Two racks slide in a gripper's rail, and this lid keeps them in while the fingers reach through it. All positions are from the rail's middle. The rail is 87 × 34 mm, with M2.5 threads at (10.5, −14.2) and (−10.5, 14.2) and M2 threads at (±40.5, 0). Each finger has a tongue 13 mm long that passes through at 6 to 11.2 mm from the centre line, one on either side. Its inner end moves from 1 mm off the middle, where the pads meet, to 26 mm, where it must be stopped against up to 300 N. The fingers' soles, reaching 11.2 mm to the tongue's side and 5 to the other, run 2.1 mm above the rail. Gripping lifts the racks with about 40 N. Volume: 50 a year.

The soles leave 2.1 mm, so the lid is a flat 2 mm sheet of 6061, laser-cut to 87 × 34 mm. The racks rub on it, so it is anodised.

Each slot is 5.7 mm wide, which gives the tongue 0.25 mm a side. Its outer end lies at 39 mm, where the 13 mm tongue arrives at full opening, and so it is the end stop. At 300 N the edge bears 300 / (5.2 × 2) = 29 MPa. The inner end lies at 0.5 mm, short of the tongue, so that the pads always meet first.

An opened finger passes over the edge of the M2 screws at the ends, so these are countersunk. The M2.5 screws lie beside the fingers' path, and ordinary cap heads can stand up there. The slots are half a turn apart, so the plate fits either way round.

CAD program (FreeCAD, mm):

```python
"""Rail plate."""

import FreeCAD as App
import Part
from FreeCAD import Vector

CLEAR = {2: 2.4, 2.5: 2.9, 3: 3.4, 4: 4.5, 5: 5.5, 6: 6.6, 8: 9}
CONE_SINK = {2: 4.8, 2.5: 6, 4: 9}  # wide enough for the largest head to lie below the face
RAIL_L = 87
RAIL_D = 34
RAIL_PLATE_T = 2
PLATE_SCREWS, PLATE_ENDS = [(10.5, -14.2), (-10.5, 14.2)], [(-40.5, 0), (40.5, 0)]
JAW_OPEN = 25
PAD_T = 1
FINGER_FOOT = 13
TONGUE_Y = (6, 11.2)


def drill(points, d, start, end):
    """Round holes at points of a plane, between two heights above it."""
    return [Part.makeCylinder(d / 2, abs(end - start), Vector(x, y, min(start, end))) for x, y in points]


def sink(points, d, at, way, depth):
    """A 90 degree cone, d across at the height at, that narrows along way."""
    return [Part.makeCone(d / 2, d / 2 - depth, depth, Vector(x, y, at), Vector(0, 0, way)) for x, y in points]


def countersink(points, d, at, way, end):
    return drill(points, CLEAR[d], at, end) + sink(points, CONE_SINK[d], at, way, (CONE_SINK[d] - d) / 2)


def block(x, y, z):
    """A box between pairs of coordinates."""
    return Part.makeBox(abs(x[1] - x[0]), abs(y[1] - y[0]), abs(z[1] - z[0]), Vector(min(x), min(y), min(z)))


def both(size):
    return -size / 2, size / 2


PLATE_SLOT = (PAD_T - 0.5, JAW_OPEN + PAD_T + FINGER_FOOT)  # its outer end stops the finger

plate = block(both(RAIL_L), both(RAIL_D), (0, RAIL_PLATE_T))
for side in (-1, 1):
    plate = plate.cut(block([side * x for x in PLATE_SLOT], (side * (TONGUE_Y[0] - 0.25), side * (TONGUE_Y[1] + 0.25)), (0, RAIL_PLATE_T)))
for hole in drill(PLATE_SCREWS, CLEAR[2.5], 0, RAIL_PLATE_T):
    plate = plate.cut(hole)
for hole in countersink(PLATE_ENDS, 2, RAIL_PLATE_T, -1, 0):
    plate = plate.cut(hole)

result = plate.removeSplitter()
Part.show(result)
```
